Three spur gears in a row pass a drive along the side of a robot's wrist. A cover is needed that closes their oil space and also carries the middle gear.

Datum: the first gear's axis on the flat joint face; x toward the third gear; angles anticlockwise from x, seen from outside.
- Gear axes at x 0, 60 and 120 mm; gears 65 mm across. They stand 5 mm out of the joint face, the outer two shafts 8 mm.
- The middle gear turns on a ground pin, 15.02 mm across, which enters the cover by 22 mm from a face 6 mm above the joint. Load on it: 1.3 kN, sideways.
- The joint land follows a radius of 104 mm round x 0 and 48 mm round x 120.
- Eleven M6: nine at 96.5 mm radius, every 30° from 60° to 300°, and two at (108, ±49).
- Two 6 mm pins at 96.5 mm radius, 8 mm out of the joint face: a round one at 75°, and at 255° a diamond pin, relieved toward the first.
- At most 65 mm high; light; oil-tight against spray.

Yearly need: 300.

Since the cover carries the middle gear, it sets how the teeth mesh. Screws alone would let it shift within their clearance, so two reamed pin holes place it, held to 0.03 mm.

I sand-cast it in A356, for low mass at the end of an arm, and mill it from both sides. The joint face is cut flat and bedded on sealant.

An inner boss at x 60 is faced 6 mm above the joint, 1 mm clear of the gear. Its hole is 14.97 mm, a press fit of 0.05 mm on the pin, and 26 mm deep so that the pin never bottoms. The gear hangs only about 9 mm from the boss, so the pin is bent little.

Over the far gear the cover is low, 18 mm, with 2 mm of air above the shaft's end. Over the first it rises to a dome 53 mm high with an 8 mm crown. The screw heads are sunk in deep counterbores and clamp 10 mm of metal, so short M6 × 20 screws serve everywhere.

The part in build123d (millimetres):

```python
"""Gear cap."""

import math
from collections import namedtuple
from functools import cache
from build123d import *

X, Y, Z = Vector(1, 0, 0), Vector(0, 1, 0), Vector(0, 0, 1)
ADD = Mode.ADD
CUT = Mode.SUBTRACT
Seat = namedtuple("Seat", "name plane d depth cored lead fits", defaults=(0, 0, False))
Holes = namedtuple("Holes", "name plane spots d depth thread sink pitch reamed", defaults=(0, None, 0, False))
Gear = namedtuple("Gear", "module teeth start end")


def plane(x, y, z, way):
    """The face at that point which looks along way."""
    return Plane((x, y, z), x_dir=Y if abs(way.X) > 0.1 and abs(way.Y) < 0.1 else X, z_dir=way)


def polar(r, angle):
    return r * math.cos(math.radians(angle)), r * math.sin(math.radians(angle))


def ring(r, count, start=0):
    return [polar(r, start + 360 * k / count) for k in range(count)]


def clear(name, face, spots, m, depth, sink=0):
    return Holes(name, face, spots, CLEARANCE[m], depth, sink=(COUNTERBORE[m], sink) if sink else None)


def faced(name, face, d, cored=0):
    return Seat(name, face.offset(STOCK), d, STOCK, cored)


def dowel_holes(name, face, spots):
    return Holes(name, face, spots, CAP_DOWEL[0], CAP_DOWEL[1] / 2 + 1, reamed=True)


PITCH = {3: 0.5, 4: 0.7, 5: 0.8, 6: 1, 8: 1.25, 10: 1.5, 12: 1.75, 16: 2, 20: 2.5, 24: 3}
CLEARANCE = {3: 3.4, 4: 4.5, 5: 5.5, 6: 6.6, 8: 9, 10: 11, 12: 13.5, 16: 17.5}
COUNTERBORE = {5: 10, 6: 11, 8: 15, 10: 18, 12: 20, 16: 26}
STOCK = 3  # on cast faces that are machined
TIGHT = 0.01
CENTRE = [(0, 0)]
CAP_DOWEL = (6, 16)
GEAR_CHEEK_R = 104
CAP_CIRCLE = 96.5
TRANSFER = Gear(2.5, 24, 9, 25)
IDLER_X = TRANSFER.module * TRANSFER.teeth
CROSS_X = 2 * IDLER_X
LOBE_R = 48
CAP_SCREWS = [polar(CAP_CIRCLE, a) for a in range(60, 301, 30)] + [(CROSS_X - 12, 49), (CROSS_X - 12, -49)]
CAP_DOWEL_ANGLE = 75
CAP_DOWELS = ring(CAP_CIRCLE, 2, CAP_DOWEL_ANGLE)  # they hold the idler in mesh
GEAR_CAP = [(0, -STOCK), (GEAR_CHEEK_R, -STOCK), (GEAR_CHEEK_R - 0.5, 10, 10), (72, 40, 80), (26, 53, 120), (0, 53)]
GEAR_CAP_ROOM = [(0, -20), (88, -20), (87, 14, 10), (68, 33, 60), (26, 45, 110), (0, 45)]
IDLER_BOSS = 6
GEAR_CAP_SEATS = [faced("joint face", plane(30, 0, 0, -Z), 290), faced("idler boss", plane(IDLER_X, 0, IDLER_BOSS, -Z), 40)]
GEAR_CAP_HOLES = [
    clear("cap screw", plane(0, 0, 40, Z), CAP_SCREWS, 6, 41, 30),
    dowel_holes("dowel", plane(0, 0, 0, -Z), [(x, -y) for x, y in CAP_DOWELS]),
    Holes("idler pin", plane(IDLER_X, 0, IDLER_BOSS, -Z), CENTRE, 15 - 3 * TIGHT, 26, reamed=True)]


def outline(corners, on=Plane.XY):
    """A sketch through corners (u, v), or (u, v, radius) where one is rounded."""
    with BuildSketch(on) as sketch:
        Polygon(*[corner[:2] for corner in corners], align=None)
        for corner in corners:
            if len(corner) > 2:
                fillet(sketch.vertices().sort_by_distance(corner[:2])[0], corner[2])
    return sketch.sketch


def spin(corners, on=Plane.XY, mode=ADD):
    """Revolves corners (r, z) about the plane's normal."""
    revolve(outline(corners, Plane(on.origin, x_dir=on.x_dir, z_dir=-on.y_dir)), Axis(on.origin, on.z_dir), mode=mode)


def spotted(face, spots):
    return [face.location * Pos(x, y) for x, y in spots]


def machine(seats):
    for seat in seats:
        r = seat.d / 2
        mouth = [(r, -seat.lead), (r + seat.lead, 0), (r + seat.lead, STOCK)] if seat.lead else [(r, 1)]
        spin([(0, -seat.depth), (r, -seat.depth), *mouth, (0, mouth[-1][1])], seat.plane, CUT)


def core_size(holes):
    if holes.reamed:
        return holes.d - 0.2 if holes.d <= 13 else round(holes.d) - 0.5
    return round(holes.d - (holes.pitch or PITCH[holes.d]) + 0.01, 1) if holes.thread else holes.d


def core_depth(holes):
    return holes.depth + holes.reamed


def drill(patterns):
    tools = []
    for holes in patterns:
        r = core_size(holes) / 2
        steps = [(holes.sink[0] / 2, holes.sink[1])] if holes.sink else []
        steps += [(holes.d / 2, holes.thread or holes.depth)] * bool(holes.thread or holes.reamed) + [(r, core_depth(holes))] * bool(r)
        tops = [-0.5] + [depth for _, depth in steps]
        wall = [(radius, -z) for (radius, depth), top in zip(steps, tops) for z in (top, depth)]
        with BuildPart(mode=Mode.PRIVATE) as tool:
            spin([(0, 0.5), *wall, (0, -tops[-1] - 0.6 * r)])
        tools += [place * tool.part for place in spotted(holes.plane, holes.spots)]
    if tools:
        add(tools, mode=CUT)


def lobe(r, tip_r, on):
    """The sketch round the gears: from a circle on the first gear's axis to one on the third's."""
    lean = math.degrees(math.acos((r - tip_r) / CROSS_X))
    (x0, y0), (x1, y1) = polar(r, lean), polar(tip_r, lean)
    with BuildSketch(on) as sketch:
        with BuildLine():
            Polyline((CROSS_X + x1, y1), (x0, y0), (x0, -y0), (CROSS_X + x1, -y1))
            ThreePointArc((CROSS_X + x1, -y1), (CROSS_X + tip_r, 0), (CROSS_X + x1, y1))
        make_face()
    return sketch.sketch


@cache
def gear_cap_skin():
    with BuildPart() as skin:
        extrude(lobe(GEAR_CHEEK_R - 2, LOBE_R, Plane.XY.offset(-STOCK)), 21, dir=Z, taper=2)
        fillet(skin.edges().group_by(Axis.Z)[-1].sort_by(Axis.X)[1:], 9)
        spin(GEAR_CAP)
    return skin.part


@cache
def gear_cap_room():
    with BuildPart() as room:
        spin(GEAR_CAP_ROOM)
        for x in (IDLER_X, CROSS_X):
            spin([(0, -20), (41, -20), (39, 10, 3), (0, 10)], plane(x, 0, 0, Z))
        spin([(0, IDLER_BOSS - STOCK), (15, IDLER_BOSS - STOCK), (18, 60), (0, 60)], plane(IDLER_X, 0, 0, Z), CUT)
    return room.part


skin = gear_cap_skin()
room = gear_cap_room()
seats = GEAR_CAP_SEATS
holes = GEAR_CAP_HOLES

with BuildPart() as piece:
    add(skin)
    add(room, mode=CUT)
    machine(seats)
    drill(holes)

result = piece.part
```
